An insulated six-sided tray closes the underside of a climate chamber. Its lowest skin comes in two equal halves that meet on a line from corner to corner and are welded together there. From the tray's middle, the upright stainless walls, 4 mm thick, have their outer faces at 766 mm and are welded to this skin. Two 4 mm ribs, 53 mm high, cross the joint line at right angles, 275 mm to each side of the middle, and are welded on as well. A 20 mm drain tube comes down through each half, 394 mm from the joint line and 584 mm to one side; moisture in the insulation must get out round it. A fitter's weight of 1 kN may bear on the middle of the floor above. Twelve halves a year.

Condensate collects in this skin, and it is welded to stainless walls, so it is 304 too. With the ribs and the upper floor it makes a box, and only has to carry tension. A fitter's 1 kN at the middle of a 1.54 m span gives 385 N m. Over a depth of some 53 mm that is 7.3 kN, or 24 MPa if 200 mm of the sheet's width works. So 1.5 mm is enough, and can still be welded without burning through.

Each half is 770 mm wide and 1,778 mm long. It reaches 4 mm past the walls' outer faces, which gives the weld a ledge to lie on.

The tube's hole is 24 mm. The 2 mm gap round the tube is left open, so water inside the insulation drains at the lowest level. Outline and hole are laser-cut, and the open edges are broken by 0.25 mm.

The model, in build123d:

```python
"""Bottom sheet."""

import math
from collections import namedtuple
from functools import cache
from build123d import *

def sin(angle):
    return math.sin(math.radians(angle))


def cos(angle):
    return math.cos(math.radians(angle))


def tan(angle):
    return math.tan(math.radians(angle))


def polar(r, angle, *z):
    return (r * cos(angle), r * sin(angle), *z)


INNER_T = 1.5
PAN_BAND = 766
PAN_DRAIN = polar(705, -56)
DRAIN_TUBE_D = 20
UP = (0, 0, 1)


def point(place, at):
    return tuple((place * Pos(*at)).position)


def direction(place, way):
    return tuple((place * Pos(*way)).position - place.position)


def carried(place, holes):
    return [h._replace(at=point(place, h.at), way=direction(place, h.way)) for h in holes]


def outline(points):
    """A face through (x, y) points; (x, y, r) is reached by an arc, counter-clockwise if r is positive."""
    edges = []
    for a, b in zip(points[-1:] + points, points):
        p, q = Vector(*a[:2]), Vector(*b[:2])
        if len(b) == 2:
            edges.append(Edge.make_line(p, q))
        else:
            rise = math.copysign(abs(b[2]) - math.sqrt(max(b[2] ** 2 - (q - p).length ** 2 / 4, 0)), b[2])
            edges.append(Edge.make_three_point_arc(p, (p + q) / 2 + (q - p).normalized().cross(Vector(UP)) * rise, q))
    return Face(Wire(edges))


def disc(d, x=0, y=0):
    return [(x - d / 2, y, d / 2), (x + d / 2, y, d / 2)]


def prism(points, height, z=0, mode=Mode.ADD, on=Location()):
    if len(points) == 2 and all(len(p) == 3 for p in points):
        face = Pos((points[0][0] + points[1][0]) / 2, points[0][1]) * Face(Wire.make_circle(points[0][2]))
    else:
        face = outline(points)
    extrude(on * Pos(0, 0, z) * face, height, dir=direction(on, UP), mode=mode)


def drill_point(d):
    """Drills over 25 are flat."""
    return 0.3 * d if d <= 25 else 0


@cache
def hole_body(h):
    mouth = (h.tap or h.d) / 2
    if h.sink:
        steps = [(h.sink[0] / 2, -h.lead), (h.sink[0] / 2, h.sink[1]), *(h.housing or [(mouth, h.sink[1])])]
    else:
        steps = [(h.cone / 2 + h.lead, -h.lead), (mouth, h.cone / 2 - mouth)] if h.cone else [(mouth, -h.lead)]
    steps += [(mouth, h.thread), (h.d / 2, h.thread)] if h.tap else []
    steps += [(h.d / 2, h.depth), (0, h.depth + drill_point(h.d)), (0, -h.lead)]
    return Solid.revolve(Rot(90, 0, 0) * outline(steps), 360, Axis.Z)


def drill(holes):
    if holes:
        add([hole_body(h._replace(at=None, way=None)).moved(Plane(h.at, z_dir=h.way).location) for h in holes], mode=Mode.SUBTRACT)


Plate = namedtuple("Plate", "t edge windows holes", defaults=((), ()))


def plate(p, on=Location()):
    """A cut plate: its edge, its windows, and its drilled holes."""
    prism(p.edge, p.t, on=on)
    for window in p.windows:
        prism(window, p.t, mode=Mode.SUBTRACT, on=on)
    drill(carried(on, p.holes))


def tapered(length, start, end):
    return [(0, -start), (length, -end), (length, end), (0, start)]


def half_hexagon(apothem):
    return tapered(apothem, apothem / cos(30), apothem * tan(30))


BOTTOM_SHEET = Plate(INNER_T, half_hexagon(PAN_BAND + 4), [disc(DRAIN_TUBE_D + 4, *PAN_DRAIN)])  # the hollow drains round the tube


@cache
def make_bottom_sheet():
    with BuildPart() as sheet:
        plate(BOTTOM_SHEET)
    return sheet.part


result = make_bottom_sheet()
```
